The tail gearcase of a model helicopter splits on the plane through its boom, square to the tail shaft. You are designing the left half. Measure from the shaft's axis and from the split.

- Boom: 16 mm tube in the split plane, ending 14 mm ahead of the shaft. The case must grip it.
- Shaft: 4 mm, ending 9.5 mm from the split, in a 4 x 9 x 4 ball bearing whose inner face is 5 mm from the split.
- Pulley: 13 mm across, with the belt leaving forward into the boom.
- Right half: pilots for 2 mm screws 25.5 mm ahead at 10.5 mm above and below, and 14 mm behind.
- Fin: a 1.2 mm plate 10 mm from the split, held by the two front screws and by a third midway between them, which also enters a hole in the boom.

The rotor pushes 5 N along the shaft, and the belt pulls about 20 N. Damp grass and dust are normal. Volume is 2,000 a year.

Bearing seat, boom grip, screw lugs and belt cover all open toward the split, so one moulding without slides can hold them. PA6-GF30 keeps the bearing in line under the belt's pull.

The shell is 12.5 mm in radius round the shaft, with 2 mm side walls. The bearing presses into an 8.94 mm seat from inside and stops against a 1 mm lip. A shallow ring cut outside, 0.8 mm deep, thins the thick corner round that seat.

Ahead, a half sleeve covers the last 22 mm of the boom. Its split face is set back 0.3 mm, so the screws squeeze the tube before the halves can meet.

The two front lugs rise to 10 mm and carry the fin. The rear lug stops at 7.5 mm, with a 4.4 mm spot face for the screw head. These three have clearance holes. Between the front pair a small boss has a 1.6 mm pilot, where the fin's middle screw cuts its thread on its way into the boom.

CAD program (CadQuery, mm):

```python
"""Left tail case."""

from math import hypot, radians, sqrt, tan
import cadquery as cq

DRAFT = 1
SEAT_STRAIN = 0.007
LEAD_IN = 0.3
PILOT_D = 1.6
CLEAR_D = 2.2
BOSS_D = 4.8
WALL = 2
TAIL_BEARING = (4, 9, 4)
BOOM_D = 16
BOOM_TO = 461
CLAMP_SPAN = 10.5
TAIL_Y = 475
CASE_HALF, CASE_R, CASE_FROM, CASE_SEAT, CASE_LUG_X, CASE_REAR_LUG, CASE_LUG_H, CASE_GAP = 10, 12.5, -36, 5, -25.5, 14, 7.5, 0.3
CASE_RECESS, SPOT_FACE_D = (11.5, 16.5, 0.8), 4.4  # the ring round the bearing: inside, outside, depth
CASE_LUGS = [(CASE_LUG_X, CLAMP_SPAN), (CASE_LUG_X, -CLAMP_SPAN), (CASE_REAR_LUG, 0)]


def cone(x, y, d, length, draft):
    """A round post from z = 0; with positive draft it narrows toward its end."""
    return cq.Workplane(obj=cq.Solid.makeCone(
        d / 2, d / 2 - length * tan(radians(draft)), length, cq.Vector(x, y, 0), cq.Vector(0, 0, 1)
    ))


def post(x, y, z, d, length):
    return cq.Workplane("XY", origin=(x, y, z)).circle(d / 2).extrude(length)


def tight(d):
    """The moulded seat for a bearing of diameter d."""
    return round(d * (1 - SEAT_STRAIN), 2)


def case_plan(grown):
    """A circle with a neck that narrows toward the boom."""
    r = CASE_R + grown
    front, neck, shoulder = BOOM_TO - TAIL_Y - WALL - grown / 2, BOOM_D / 2 + WALL - 1 + grown, r - 0.3
    if hypot(2.6, shoulder) < r:
        # the side of the neck runs into the circle
        slope = (shoulder - neck) / (-2.6 - front)
        rise = neck - slope * front
        x = (-slope * rise - sqrt(r**2 * (1 + slope**2) - rise**2)) / (1 + slope**2)
        side = [(x, slope * x + rise)]
    else:
        # the shoulder stands just proud of the circle
        side = [(-2.6, sqrt(r**2 - 2.6**2)), (-2.6, shoulder)]
    upper = [*side, (front, neck)]
    lower = [(x, -y) for x, y in reversed(upper)]
    return cq.Workplane("XY").polyline(upper + lower).threePointArc((r, 0), upper[0]).close()


sleeve_r, mouth = BOOM_D / 2 + WALL, BOOM_TO - TAIL_Y
(_, seat_d, seat_l), (recess_from, recess_to, recess_depth) = TAIL_BEARING, CASE_RECESS

# One half of the case on z = 0, with the boom along -X and the tail shaft along Z
case = case_plan(0).extrude(CASE_HALF, taper=2 * DRAFT).faces(">Z").edges().chamfer(1.2)
boom = cq.Workplane("YZ", origin=(CASE_FROM, 0, 0))
case = case.union(boom.circle(sleeve_r - 0.1).extrude(mouth - CASE_FROM))
for (x, y), height in zip(CASE_LUGS, (CASE_HALF, CASE_HALF, CASE_LUG_H)):
    case = case.union(cone(x, y, BOSS_D + 0.4, height, DRAFT))
case = case.cut(post(*CASE_LUGS[2], CASE_LUG_H, SPOT_FACE_D, CASE_HALF))
case = case.cut(
    cq.Workplane("XY", origin=(0, 0, CASE_HALF))
    .circle(recess_to / 2)
    .circle(recess_from / 2)
    .extrude(-recess_depth)
)
case = case.cut(cq.Workplane("XY").rect(100, 100).extrude(-2 * CASE_HALF))

case = case.cut(case_plan(-WALL).extrude(CASE_HALF - WALL - 0.2, taper=2 * DRAFT))
case = case.cut(
    cq.Workplane("YZ", origin=(CASE_FROM, 0, 0)).circle(BOOM_D / 2).extrude(mouth - CASE_FROM)
)
case = case.cut(
    cq.Workplane("XY", origin=(CASE_FROM, 0, 0))
    .box(mouth - 4 - CASE_FROM, 4 * CASE_R, CASE_GAP, centered=(False, True, False))
)

# The bearing seat, a bore with a lead-in at its mouth
case = case.union(post(0, 0, CASE_SEAT, seat_d + 3, seat_l))
case = case.cut(post(0, 0, CASE_SEAT, tight(seat_d), seat_l))
lead_in = cq.Solid.makeCone(
    tight(seat_d) / 2 + LEAD_IN, tight(seat_d) / 2 - LEAD_IN, 2 * LEAD_IN,
    cq.Vector(0, 0, CASE_SEAT), cq.Vector(0, 0, 1),
)
case = case.cut(cq.Workplane(obj=lead_in))
case = case.cut(post(0, 0, 0, seat_d - 2, CASE_HALF))
for x, y in CASE_LUGS:
    case = case.cut(cone(x, y, CLEAR_D, CASE_HALF, -0.55))

case = case.union(post(CASE_LUG_X, 0, BOOM_D / 2 + 0.5, BOSS_D + 0.4, CASE_HALF - BOOM_D / 2 - 0.5))
case = case.cut(post(CASE_LUG_X, 0, 0, PILOT_D, CASE_HALF))

result = case
```
